This piece joins the two servos of a robot's neck: it turns with the lower one, which pans, and carries the upper one, which tilts the head. From the centre of the pan horn's face (x left, y backward, z up), the horn is 28 mm across with M2.5 threads every 45° on a 22 mm circle and a hub 8 mm wide and 2 high; the tilt servo's flat sides lie at x = ±18, with M2.5 threads at y = -32 and -10, z = 7.2, their lower edge at z = 4.4, and a case that bulges out beyond them from z = 10 up. The top deck of the torso, over which the piece turns by 90° each way, lies at z = -0.5. Either servo can stall at 7.3 N m, two cables need ties 8 mm apart near x = 27, y = 7, and we build five a year.

The tilt servo sits so low that its flat sides start only 1.4 mm above a 3 mm web. A folded 3 mm sheet would need an inside radius under 2 mm, which is too tight for it, so I mill the bracket from a block of aluminium 6061-T6, with square inner corners.

Two ears grip the servo with 0.05 mm of play on each side. They end at 9.8 mm, just under the bulge of the case, and are about 2.5 mm thick. At stall the two screws in each ear, 22 mm apart, carry 7,300 / 22 / 2 = 166 N each.

The 3 mm web clears the horn's 2 mm hub. Six screws hold it, with 7,300 / 11 / 6 = 111 N each at stall. On the left the web grows into an arm with three 3.2 mm holes in a row, 8 mm apart; two neighbouring ties share the middle one. The ties pass under the arm, where a 2.5 mm wide tie is about 1 mm thick. A flat underside would leave them a gap of only 0.5 mm, and they would foul the torso's deck by 0.5 mm, so I mill the arm's underside back by 1.5 mm from x = 23 outward. That leaves the arm 1.5 mm thick and the ties 0.5 + 1.5 - 1 = 1 mm clear of the deck.

The model, in CadQuery:

```python
"""Neck bracket."""

import math
import cadquery as cq

TILT_FORWARD = 36
TILT_UP = 24.5
M25_CLEAR = 2.7
TIE_HOLE = 3.2
TIE_PITCH = 8
HORN_CIRCLE = 22
HUB_CLEAR = 8.2
CORE_HALF = 14.5
TAB_HOLE = 17.3
TAB_PITCH = 22
CORE_PLAY = 0.2


class Case:
    """A Dynamixel MX case: the output is +z, the tail -y, and heights count from the middle."""

    def __init__(self, thickness, first_hole):
        self.face = thickness / 2
        self.tab = self.face - 2.5
        self.rows = (-first_hole, -first_hole - TAB_PITCH)


MX64 = Case(41, 4)
EAR_T = 2.5
EAR_PLAY = 0.05
NECK_WEB = 3
NECK_TIE = (27, 7)
TIE_RELIEF = 1.5


def ring(d, angles):
    return [(d / 2 * math.cos(math.radians(a)), d / 2 * math.sin(math.radians(a))) for a in angles]


FOUR, CROSS = ring(HORN_CIRCLE, range(45, 360, 90)), ring(HORN_CIRCLE, range(0, 360, 90))


def servo_ears(y0, y1, axis, rows):
    """Two ears that take an MX-64 by its tabs; the servo's middle lies at the height axis."""
    middle = MX64.tab + (EAR_T + EAR_PLAY) / 2
    ears = (
        cq.Workplane("XY")
        .pushPoints([(s * middle, y0) for s in (1, -1)])
        .box(EAR_T - EAR_PLAY, y1 - y0, axis - CORE_HALF - CORE_PLAY, centered=(True, False, False))
    )
    screws = (
        cq.Workplane("YZ")
        .pushPoints([(y, axis - TAB_HOLE) for y in rows])
        .circle(M25_CLEAR / 2)
        .extrude(MX64.tab + EAR_T, both=True)
    )
    return ears.cut(screws)


NECK_ROWS, NECK_SCREWS = [-TILT_FORWARD - y for y in MX64.rows], FOUR + CROSS[1::2]

half = MX64.tab + EAR_T
y0, y1 = NECK_ROWS[0] - 4, NECK_ROWS[1] + 4
x, y = NECK_TIE

web = (
    cq.Workplane("XY")
    .polyline([(half, y0), (half, y1 - 4), (x + 4, y - 12), (x + 4, y + 12), (x - 4, y + 12), (10, 14), (-10, 14), (-half, y1 + 6), (-half, y0)])
    .close()
    .pushPoints([(0, 0)])
    .circle(HUB_CLEAR / 2)
    .pushPoints(NECK_SCREWS)
    .circle(M25_CLEAR / 2)
    .pushPoints([(x, y + k * TIE_PITCH) for k in (-1, 0, 1)])  # the pan and tilt loops are tied here
    .circle(TIE_HOLE / 2)
    .extrude(NECK_WEB)
)

# the ties pass under the arm, clear of the torso's deck
relief = (
    cq.Workplane("XY", origin=(x, y1 - 4, 0))
    .box(8, y + 12 - (y1 - 4), TIE_RELIEF, centered=(True, False, False))
)

result = web.cut(relief).union(servo_ears(y0, y1, TILT_UP, NECK_ROWS))
```
